All leads enter our robot arm at the back of its base, and I need the plate that carries the sockets. Measure from its centre, seen from outside: u to the left, v down.

The base has a flat 324 × 140 mm seat with a 274 × 102 mm opening, and six M5 threads at u −150, 24 and 150, v ±60. Two connector housings sit at u −66. The one at v −32 has a 110 × 34 mm body going through and fixing holes at ±65, ±16 from its own centre. The one at v +32 has an 83 × 34 mm body and holes at ±51.5, ±16. A battery box at u 90, v 0 has a 61 mm square body and holes at ±40, ±36. Their flanges are 4 mm thick, with 4.5 mm holes. An M12 bulkhead air fitting goes at u 28, v 0.

People plug and unplug heavy connectors here, in a dusty, splashed hall. 1,200 a year.

Everything on this plate is a flat opening, so it is laser-cut from S235 and painted. The outline is 320 × 136 mm, just inside the base's seat, with 8 mm corners.

The openings are 112 × 35 and 85 × 35 mm for the connectors and 62 mm square for the battery box, which leaves each body 0.5 to 1 mm a side. A 29 mm web stays between the two connectors, where plugging pushes hardest.

The connectors and the battery box are fixed from outside, so the plate has twelve M4 threads and their screws need no nuts. That sets the thickness. An M4×8 screw through a 4 mm flange has 4 mm left; in 4.76 mm plate all of it is in thread, 5.7 turns, and the tip doesn't come out behind. A 3 mm sheet would give 4.3 turns. The threads are tapped in a jig after cutting. Six 5.5 mm holes take the screws into the base, and a 12.5 mm hole the air fitting.

The part in CadQuery (millimetres):

```python
"""Connector plate."""

import cadquery as cq


def grid(us, vs):
    return [(u, v) for u in us for v in vs]


def moved(spots, by):
    return [(u + by[0], v + by[1]) for u, v in spots]


PANEL_SPOTS = grid((-150, 24, 150), (-60, 60))
PANEL_SHEET = 4.76
SOCKETS_AT, BATTERY_AT, AIR_INLET_AT = [(-66, -32), (-66, 32)], (90, 0), (28, 0)
SOCKET_PITCHES, SOCKET_ROWS = (130, 103), (-16, 16)  # housings 24B for power and 16B for signals, so that the leads can't be swapped
BATTERY_SPOTS = grid((-40, 40), (-36, 36))
SOCKET_SPOTS = [p for at, pitch in zip(SOCKETS_AT, SOCKET_PITCHES) for p in moved(grid((-pitch / 2, pitch / 2), SOCKET_ROWS), at)]


def rounded_plate(width, height, r, at=(0, 0)):
    return (
        cq.Workplane("XY")
        .center(*at)
        .rect(width, height)
        .extrude(PANEL_SHEET)
        .edges("|Z")
        .fillet(r)
    )


plate = rounded_plate(320, 136, 8)
for at, pitch in zip(SOCKETS_AT, SOCKET_PITCHES):
    plate = plate.cut(rounded_plate(pitch - 18, 35, 3, at))
plate = plate.cut(rounded_plate(62, 62, 3, BATTERY_AT))

plate = (
    plate.faces(">Z")
    .workplane(origin=(0, 0, PANEL_SHEET))
    .pushPoints(PANEL_SPOTS)
    .hole(5.5)
    .pushPoints([AIR_INLET_AT])
    .hole(12.5)
    .pushPoints(SOCKET_SPOTS + moved(BATTERY_SPOTS, BATTERY_AT))
    .hole(4)
)

result = plate
```
